Four equal keys surround a round start key on an arm-worn therapy unit. Design one of them; the same part, turned by 90°, serves all four places, so we need 80,000 a year.

The datum is the cluster's centre on the housing's outer face, with z outward. The opening is the +x, +y quarter of a 44.4 mm square with 14.2 mm corners. Its straight sides start 1.3 mm from the axes, and an arc of 9.0 mm radius cuts off its inner corner. The housing wall is 2.3 to 2.7 mm thick there. Behind the wall the start key reaches a radius of 7.6 mm, and its two ears, 1.2 mm wide, run out along one axis.

The switch lies at x = 12, y = 12. The top of its plunger is at z = -4.6, and it clicks after 0.25 mm. The key is put in from inside, must not fall out, and must not hold the switch down when parts vary. Users find it by touch.

The key is a hollow ABS cap, injection moulded, with walls and roof of 1.2 mm so that the visible face doesn't sink. Its outline is 0.2 mm inside the opening all round, and it stands 0.5 mm proud with a rounded edge, so a thumb can feel it.

A flange 0.8 mm wide and 1.2 mm thick keeps it from falling out. The flange sits at z = -3.0, at least 0.3 mm behind the wall, so variation there can't press the switch. Its straight sides stay 0.7 mm from the axes, just clear of the start key's ears, and its inner arc has a radius of 8.4 mm against the start key's 7.6.

A tapered stem, 2.4 mm across at its tip, reaches down to z = -4.6 at x = 12, y = 12. It meets the plunger directly while the key rests on it. With the face turned down, the key can drop by 0.3 to 0.5 mm until its flange meets the wall, and the thumb takes up that slack before the click.

The stem is a cross of two ribs, 0.7 mm thick at the roof; where they cross, they measure 1.0 mm from corner to corner, still less than the roof. A solid stem would be 2.6 mm thick where it joins the 1.2 mm roof, over twice the roof's thickness, and the visible face would sink above it.

CAD program (CadQuery, mm):

```python
"""Key."""

import math
import cadquery as cq

DRAFT = 1.0
SLOPE = math.tan(math.radians(DRAFT))
FIT = 0.1
UNIT_L = 160
UNIT_D = 48
SHELL_WALL = 2.3
CORE_DRAFT = 0.5
CAP_T = 2
KEYS_Z = 132.5
KEYS_W = 44
KEYS_R = 14
KEY_GAP = 3
CENTRE_KEY_D = 13.6
KEY_RING_D = 18.4
KEY_PROUD = 0.5
KEY_FLANGE = 0.8
KEY_FLANGE_T = 1.2
KEY_WALL = 1.2
KEY_STEM_D = 2.6
KEY_STEM_T = 0.7  # the stem's ribs, under 60% of the roof
KEY_STEM_XY = 12
KEY_FLOAT = 0.3  # between flange and wall, so that no tolerance holds a switch down
CORE_INSET = SHELL_WALL + (UNIT_L / 2 - CAP_T) * math.tan(math.radians(CORE_DRAFT))
TRAY_WALL = 1.5
TRAY_BACK_Y = 19.2
FLOOR_Y = TRAY_BACK_Y - TRAY_WALL
PUMP_T = 30.4
BOOT_T = 0.8
BOOT_GAP = 0.4
BOARD_T = 1.6
BOARD_BACK_Y = FLOOR_Y - 2 * BOOT_T - PUMP_T - BOOT_GAP
BOARD_FACE_Y = BOARD_BACK_Y - BOARD_T
SWITCH_H = 3.1


def frustum(length, width, z0, z1, lean_l=SLOPE, lean_w=SLOPE):
    """A block that is length x width at z0 and narrows toward z1."""
    high = abs(z1 - z0)
    return (
        cq.Workplane("XY", origin=(0, 0, z0))
        .rect(length, width)
        .workplane(offset=z1 - z0)
        .rect(length - 2 * high * lean_l, width - 2 * high * lean_w)
        .loft(ruled=True)
    )


def key_outline(centre, grow=0.0):
    """The round middle key, or the quarter between +x and +y."""
    if centre:
        return cq.Sketch().circle(CENTRE_KEY_D / 2 + grow)
    middle = KEY_GAP / 2 - grow + KEYS_W / 2
    return (
        cq.Sketch()
        .rect(KEYS_W + 2 * grow, KEYS_W + 2 * grow)
        .vertices()
        .fillet(KEYS_R + grow)
        .reset()
        .push([(middle, middle)])
        .rect(KEYS_W, KEYS_W, mode="i")
        .reset()
        .circle(KEY_RING_D / 2 - grow, mode="s")
        .reset()
        .vertices("<X or <Y")
        .fillet(max(0.8 + grow, 0.3))
        .reset()
    )


KEY_BACK = CORE_INSET + KEY_FLOAT - (KEYS_Z - KEYS_W / 2 - KEY_FLANGE - UNIT_L / 2) * math.tan(math.radians(CORE_DRAFT))
KEY_REACH = UNIT_D / 2 + BOARD_FACE_Y - SWITCH_H
centre = False

stem = (0, 0) if centre else (KEY_STEM_XY, KEY_STEM_XY)
cap = (
    cq.Workplane("XY", origin=(0, 0, -KEY_BACK))
    .placeSketch(key_outline(centre))
    .extrude(KEY_BACK + KEY_PROUD, taper=DRAFT)
    .faces(">Z")
    .edges()
    .fillet(0.5)
)
bottom = cq.Workplane("XY", origin=(0, 0, -KEY_BACK - KEY_FLANGE_T))
cap = cap.union(bottom.placeSketch(key_outline(centre, KEY_FLANGE)).extrude(KEY_FLANGE_T))
if centre:  # two ears between the flanges of the other keys stop it turning
    cap = cap.union(
        cq.Workplane("XY", origin=(0, 0, -KEY_BACK - KEY_FLANGE_T)).box(
            KEY_RING_D + 4, KEY_GAP - 2 * (KEY_FLANGE + FIT), KEY_FLANGE_T, centered=(True, True, False)
        )
    )
hollow = (
    cq.Workplane("XY", origin=(0, 0, -KEY_BACK - KEY_FLANGE_T))
    .placeSketch(key_outline(centre, -KEY_WALL))
    .extrude(KEY_BACK + KEY_FLANGE_T + KEY_PROUD - KEY_WALL, taper=DRAFT)
)
cap = cap.cut(hollow)
for turn in (0, 90):  # a cross of thin ribs, so that the face doesn't sink above it
    rib = frustum(KEY_STEM_D, KEY_STEM_T, 0, -KEY_REACH)
    cap = cap.union(rib.rotate((0, 0, 0), (0, 0, 1), turn).translate((*stem, 0)))

result = cap
```
